The drives and switchgear of a pallet shuttle are mounted on the bench and lowered in as one unit. This part carries it. Positions are (across, along) in mm from its middle.

- Supports: four rubber mounts with M4 sockets at (±112, -25) and (±112, 54).
- Each unit has two M4 x 10 screws through 3 mm feet:
  - servo drives (225, ±57) and (160, ±57)
  - contactor (15, ±42)
  - fuse block (-42, ±49)
  - negative bar (-86, ±49)
  - precharge unit (56, 30) and (114, 30)
  - sensor distributor (-249, -28) and (-131, -28)
- Total 1.9 kg. The two 30 A drives give off heat through their feet.
- Room: 552 mm across, between two beams.
- Nothing can be reached from below.
- 400 a year.

The drives decide the material. Aluminium spreads their heat over the whole plate, so I take 5052 and leave it bare.

At 514 x 132 mm the plate holds every foot, with the outermost screws 8 to 9 mm from its edges, and it keeps 19 mm from each beam as it is lowered in.

It is 6 mm thick so that the units can be screwed straight into it. That gives M4 more than eight turns of thread in aluminium, and a 10 mm screw through a 3 mm foot uses them all. Fourteen tapped holes take the seven units, with no nuts underneath.

The four holes over the rubber mounts are 5.5 mm for M4 screws, since the mounts stand on a welded floor and will be a little out of place.

The outline is laser-cut with 6 mm corners, and the holes are drilled and tapped in a jig.

CAD program (FreeCAD, mm):

```python
"""Power plate. Its middle lies at x = 0, y = -370, and its underside at z = 0."""

import FreeCAD as App
import Part
from FreeCAD import Vector

HIDDEN_X = 112  # the rubber mounts, to either side of the middle
MOUNTS = [(s * HIDDEN_X, y) for y in (-395, -316) for s in (1, -1)]
GEAR_PLATE = (514, 132, 6)
GEAR_Y = -370
UNITS = {
    "distributor": ((-190, -398), (104, 44, 18)),
    "travel drive": ((225, GEAR_Y), (44, 100, 58)),
    "lift drive": ((160, GEAR_Y), (44, 100, 58)),
    "precharge": ((85, -340), (44, 30, 26)),
    "contactor": ((15, GEAR_Y), (46, 70, 52)),
    "fuse block": ((-42, GEAR_Y), (36, 84, 30)),
    "negative bar": ((-86, GEAR_Y), (22, 84, 24)),
}
EAR = 7
CLEAR = {3: 3.4, 4: 4.5, 5: 5.5, 6: 6.6, 8: 9, 10: 11, 12: 13.5}  # ISO 273; the holes over the rubber mounts take the next size up


def drills(d, at):
    return [Part.makeCylinder(d / 2, GEAR_PLATE[2] + 2, Vector(x, y, -1)) for x, y in at]


def both(x, y):
    return [(x, y), (-x, y)]


def shifted(points, by):
    return [(x + by[0], y + by[1]) for x, y in points]


def ears(unit):
    """Where a unit's two screws stand, from its middle."""
    length, width, _ = UNITS[unit][1]
    return both(length / 2 + EAR, 0) if unit in ("distributor", "precharge") else [(0, width / 2 + EAR), (0, -width / 2 - EAR)]


length, width, thickness = GEAR_PLATE
part = Part.makeBox(length, width, thickness, Vector(-length / 2, GEAR_Y - width / 2, 0))
part = part.makeFillet(6, [e for e in part.Edges if e.BoundBox.ZLength > thickness / 2])
part = part.cut(drills(CLEAR[5], MOUNTS))
part = part.cut(drills(4, [p for unit in UNITS for p in shifted(ears(unit), UNITS[unit][0])]))  # M4

result = part
Part.show(result)
```
